A tabletop control unit needs a top frame that holds its touch panel and display and closes the case; 20,000 a year. Heights count from the table, positions from the unit's centre. The frame sits at z = 60 on a wall 2.2 mm thick, whose outline is 158 x 97 mm with 45 mm corners. The panel is 150 x 89 x 2 mm with 41 mm corners, and must lie flush at z = 64. A light mask of 109 x 72 mm with 8 mm corners, centred on (0, -3), comes up from below to touch the panel. Its ears meet the frame at z = 56, with 2.2 mm thread-forming screws at (±59, -12) and (±59, 6). Four 2.9 mm thread-forming screws pull the frame down from seats at z = 50, at (±60, ±24). Warm air must get out at the back (+y), through three notches in the wall's top edge, 26 mm wide and 1.2 mm deep, at x = -30, 0 and 30. Fingers press on the panel.

The panel needs a level bed all round, so the frame has a deck 2 mm thick between z = 60 and 62, with a recess above it that clears the panel by 0.3 mm a side. Outside the recess only a narrow bevelled edge shows.

ABS, injection moulded, gives the recess, the window and the bosses in one shot, with no undercut. The mask's window is 0.3 mm larger a side and drafted. Four 5 mm bosses reach down to the mask's ears; their pilot holes run out through the deck, where the panel hides them.

Four 6 mm bosses go down to z = 50 and take the case screws in holes 10 mm deep. A lip 2.5 mm high enters the wall with 0.15 mm of play and centres the frame. It is broken in three places of 26 mm at the back, so that air can reach the seam there.

CAD program (CadQuery, mm):

```python
"""Rim."""

import math
import cadquery as cq

CORE = (68, 7)  # every level of the housing is this rectangle, grown by a radius
NECK_R = 45
TOP_R = 43
PANEL_R = 41
BODY_TOP, HEIGHT = 60, 64
WALL = 2.2
DRAFT = 1
FINE_DRAFT = 0.6
PLAY, WIDE_PLAY = 0.15, 0.3  # a side: between mouldings, and round the panel and the light mask
LIP_HIGH = 2.5
PANEL_T = 2
DECK = HEIGHT - PANEL_T
WELLS = [(x, y) for x in (-60, 60) for y in (-24, 24)]  # case screws, under the feet
WELL_TOP = 50
BOSS_D = 6
PILOT = 2.3
SLIT, SLITS = (26, 1.2), (-30, 0, 30)  # warm air leaves high up, by slits in the rim's seam at the back
DISPLAY, DISPLAY_AT, DISPLAY_R = (104, 72), (0, -3), 8
MASK_WIDE = 109
EAR_TOP = DECK - 6
DISPLAY_SCREWS = [(DISPLAY_AT[0] + x, DISPLAY_AT[1] + y) for x in (-59, 59) for y in (-9, 9)]
SMALL_BOSS = 5
SMALL_PILOT = 1.7


def oval(radius, z):
    """The housing's outline at one level."""
    outline = cq.Sketch().rect(CORE[0] + 2 * radius, CORE[1] + 2 * radius).vertices().fillet(radius)
    return outline.reset().moved(cq.Location(cq.Vector(0, 0, z)))


def post(at, d, z0, z1, draft=DRAFT):
    """A drafted pin, d across at its free end z1."""
    root = d / 2 + abs(z1 - z0) * math.tan(math.radians(draft))
    return cq.Solid.makeCone(root, d / 2, abs(z1 - z0), cq.Vector(*at, z0), cq.Vector(0, 0, z1 - z0))


def pilot_hole(at, mouth, end):
    return post(at, PILOT - 0.2, mouth, end, FINE_DRAFT)


def air_slits(deep):
    """The rooms that notch the back of the body's top edge, and break the rim's lip behind it."""
    return (
        cq.Workplane("XY", origin=(0, NECK_R, BODY_TOP))
        .pushPoints([(x, 0) for x in SLITS])
        .rect(SLIT[0], 6 * WALL)
        .extrude(-deep)
    )


def mask_outline(grow, z):
    outline = cq.Sketch().rect(MASK_WIDE + 2 * grow, DISPLAY[1] + 2 * grow).vertices().fillet(DISPLAY_R + grow)
    return outline.reset().moved(cq.Location(cq.Vector(*DISPLAY_AT, z)))


rim = (
    cq.Workplane("XY")
    .placeSketch(oval(NECK_R, BODY_TOP), oval(NECK_R - 0.05, BODY_TOP + 1.2), oval(TOP_R, HEIGHT))
    .loft(ruled=True)
)
rim = rim.cut(cq.Workplane("XY").placeSketch(oval(PANEL_R + WIDE_PLAY, DECK)).extrude(PANEL_T))

# the lip that enters the body
lip = (
    cq.Workplane("XY")
    .placeSketch(oval(NECK_R - WALL - PLAY, BODY_TOP))
    .extrude(-LIP_HIGH)
    .cut(cq.Workplane("XY").placeSketch(oval(NECK_R - WALL - PLAY - 1.1, BODY_TOP)).extrude(-LIP_HIGH))
    .cut(air_slits(LIP_HIGH))
)
rim = rim.union(lip)

# the window for the light mask, which is screwed up into it from below
rim = rim.cut(
    cq.Workplane("XY").placeSketch(mask_outline(WIDE_PLAY, DECK)).extrude(BODY_TOP - DECK, taper=DRAFT)
)
for at in DISPLAY_SCREWS:
    rim = rim.union(cq.Workplane(obj=post(at, SMALL_BOSS, BODY_TOP, EAR_TOP)))
rim = rim.cut(
    cq.Workplane("XY", origin=(0, 0, DECK))
    .pushPoints(DISPLAY_SCREWS)
    .circle(SMALL_PILOT / 2)
    .extrude(EAR_TOP - DECK)
)
for at in WELLS:
    rim = rim.union(cq.Workplane(obj=post(at, BOSS_D, BODY_TOP, WELL_TOP)))
    rim = rim.cut(cq.Workplane(obj=pilot_hole(at, WELL_TOP, BODY_TOP)))

result = rim
```
